Design the hub that joins a robotic mower's wheel to its drive shaft; 200,000 a year. Take z = 0 at the wheel's seat, with the wheel toward −z.

- Wheel: seat 47.5 mm across, M16 × 2 stud to z = −20 with 12.5 mm for the thread, a 15.2 mm centring neck, and a boss 21.5 mm across and 0.8 high round it. Two 4.5 mm peg holes, 30 mm apart.
- Shaft: its 12 mm shoulder stands at z = 2.3. From there a 9.48 mm round runs to −0.7 and a hexagon, 8 across flats, to −7. The shaft's end has an M4 thread.
- Fixed parts: a 23 mm nose ends at z = 3.4, screw heads outside it at 7.8, and a collar of 55.4 mm bore starts at z = 1.

Peak torque is 4.5 N·m. Knocks bring 300 N across the stud's middle and 110 N sideways at 120 mm radius. It lives in wet grass.

At this volume a die pays, so disc and stud are one A380 casting. The stud is turned and threaded, and the shaft's bore is cut from the back.

The round bore, 9.5 mm, centres the hub. A broached hexagon of 8.02 mm drives it over 6 mm of length. At its corners the neck keeps 3 mm of wall. Behind the hexagon 0.7 mm is left free for the broach's chips.

An M4 × 10 screw sits in a 7.5 mm well, 10 mm deep from the stud's tip. It bears on a 2 mm web, enters the shaft by 7 mm and pulls the hub onto the shoulder. With the wheel off, the hub comes off with one key.

Ten ribs, 0.4 mm high, bite into the wheel. The disc is 2.6 mm thick, which clears the nose by 0.8 mm. A skirt reaches back to z = 6, inside the collar, and shields the gap from grass.

The model, in CadQuery:

```python
"""Hub."""

import math
import cadquery as cq

HUB_AT, HUB_D, HUB_T = -24, 47.5, 2.6
SKIRT_L, SKIRT_WALL = 6, 2
STUD_PITCH = 2
STUD_L = 20
THREAD_L = 12.5
STUD_CREST, STUD_ROOT, THREAD_FLAT, STUD_END = 15.8, 13.5, 0.4, 12.4  # 6g crest
NECK_D, NECK_FILLET, SHOULDER_D, SHOULDER_H = 15.2, 1.2, 21.5, 0.8
HUB_BORE, PEG_HOLE, PEG_SPAN = 7.5, 4.5, 30
STUB_D, STUB_L, STUB_HEX_L, HEX_AF, HEX_TURN, HUB_PLAY, HUB_LEAD = 9.5, 3, 6.3, 8, 30, 0.02, 0.3
HUB_SEAT_D, HUB_SEAT_DEEP, HUB_WELL_L, HUB_WEB = 13, 0.3, 10, 2
M4_HOLE = 4.5
HUB_RIBS, HUB_RIB_FROM, HUB_RIB_TO, HUB_RIB_W, HUB_RIB_H = 10, 13, 22.5, 1.1, 0.4
EJECTOR_D, EJECTOR_R, EJECTOR_DEEP, EJECTOR_ANGLES = 6, 18, 0.15, (36, 108, 216, 288)
SHOULDER_AT = HUB_AT + HUB_T - HUB_SEAT_DEEP
SHAFT_AT = SHOULDER_AT - STUB_L - STUB_HEX_L


def lean(length, angle):
    """How far a drafted wall moves over a length."""
    return length * math.tan(math.radians(angle))


def polar(radius, angle):
    return radius * math.cos(math.radians(angle)), radius * math.sin(math.radians(angle))


def section(points, rounds=()):
    """A half section for a revolve about z, from (r, z) corners; rounds lists (corner's index, radius)."""
    half = cq.Sketch().polygon([*points, points[0]])
    for index, radius in rounds:
        half = half.vertices(cq.selectors.NearestToPointSelector((*points[index], 0))).fillet(radius).reset()
    return cq.Workplane("XZ").placeSketch(half)


def hub_disc():
    """The solid hub from its neck back: shoulder, ribbed wheel face and skirt."""
    rim, neck = HUB_D / 2, NECK_D / 2
    corners = [
        (0, THREAD_L - STUD_L), (neck, THREAD_L - STUD_L), (neck, -SHOULDER_H), (SHOULDER_D / 2 - 0.5, -SHOULDER_H), (SHOULDER_D / 2, 0),
        (rim, 0), (rim + lean(SKIRT_L, 2), SKIRT_L), (rim - SKIRT_WALL + lean(SKIRT_L, 4), SKIRT_L), (rim - SKIRT_WALL, HUB_T), (0, HUB_T),
    ]
    disc = section(corners, [(2, NECK_FILLET), (3, 0.8), (5, 0.5), (8, 1)]).revolve(360, (0, 0, 0), (0, 1, 0))
    ribs = (  # ribs that bite into the wheel
        cq.Workplane("XY")
        .polarArray((HUB_RIB_FROM + HUB_RIB_TO) / 2, 180 / HUB_RIBS, 360, HUB_RIBS)
        .rect(HUB_RIB_TO - HUB_RIB_FROM, HUB_RIB_W)
        .extrude(-HUB_RIB_H, taper=40)
    )
    seat = cq.Solid.makeCone(EJECTOR_D / 2, EJECTOR_D / 2 - lean(EJECTOR_DEEP, 20), EJECTOR_DEEP)
    seats = (  # seats of the die's ejector pins
        cq.Workplane("XY")
        .pushPoints([polar(EJECTOR_R, angle) for angle in EJECTOR_ANGLES])
        .eachpoint(seat)
    )
    hole = cq.Solid.makeCone(PEG_HOLE / 2, PEG_HOLE / 2 + lean(HUB_T, 4), HUB_T)
    holes = cq.Workplane("XY").pushPoints([(PEG_SPAN / 2, 0), (-PEG_SPAN / 2, 0)]).eachpoint(hole)
    return disc.union(ribs).cut(seats).cut(holes)


THREAD_DEEP = (STUD_CREST - STUD_ROOT) / 2
RELIEF_W = 1.5  # the threading tool runs out in it
HUB_SEAT_Z, HUB_WELL_Z = SHOULDER_AT - HUB_AT, HUB_WELL_L - STUD_L
HUB_FLOOR_Z, HUB_ROUND_Z, HUB_HEX_Z = HUB_WELL_Z + HUB_WEB, HUB_SEAT_Z - STUB_L - 0.3, SHAFT_AT - HUB_AT - 0.3  # chips of the broach curl up between hexagon and floor

tip, end, crest, root = -STUD_L, THREAD_L - STUD_L, STUD_CREST / 2, STUD_ROOT / 2
corners = [(0, tip), (STUD_END / 2, tip), (crest, tip + crest - STUD_END / 2), (crest, end - RELIEF_W), (root - 0.05, end - RELIEF_W), (root - 0.05, end), (0, end)]
well, stub = HUB_BORE / 2, STUB_D / 2
bores = [
    (0, tip), (well + HUB_LEAD, tip), (well, tip + HUB_LEAD), (well, HUB_WELL_Z), (M4_HOLE / 2, HUB_WELL_Z), (M4_HOLE / 2, HUB_FLOOR_Z), (HEX_AF / 2, HUB_FLOOR_Z),
    (HEX_AF / 2, HUB_ROUND_Z), (stub, HUB_ROUND_Z), (stub, HUB_SEAT_Z - HUB_LEAD), (stub + HUB_LEAD, HUB_SEAT_Z), (HUB_SEAT_D / 2, HUB_SEAT_Z), (HUB_SEAT_D / 2, HUB_T), (0, HUB_T),
]
mouth = THREAD_FLAT / 2 + lean(THREAD_DEEP + 0.1, 30)
groove = [(root, -THREAD_FLAT / 2), (crest + 0.1, -mouth), (crest + 0.1, mouth), (root, THREAD_FLAT / 2)]
turn = (
    cq.Workplane("XZ")
    .polyline(groove)
    .close()
    .sweep(cq.Wire.makeHelix(STUD_PITCH, STUD_PITCH, root), isFrenet=True)
    .rotate((0, 0, 0), (0, 0, 1), 90)
)

hub = section(corners).revolve(360, (0, 0, 0), (0, 1, 0))
for k in range(-1, 6):
    hub = hub.cut(turn.translate((0, 0, tip + (k + 0.25) * STUD_PITCH)))
hub = hub.union(hub_disc())
hub = hub.cut(section(bores).revolve(360, (0, 0, 0), (0, 1, 0)))

# a hexagon with a flat toward +x
hexagon = (
    cq.Workplane("XY", origin=(0, 0, HUB_HEX_Z))
    .polygon(6, (HEX_AF + HUB_PLAY) / math.cos(math.radians(30)))
    .extrude(HUB_ROUND_Z - HUB_HEX_Z)
    .rotate((0, 0, 0), (0, 0, 1), HEX_TURN)
)

result = hub.cut(hexagon)
```
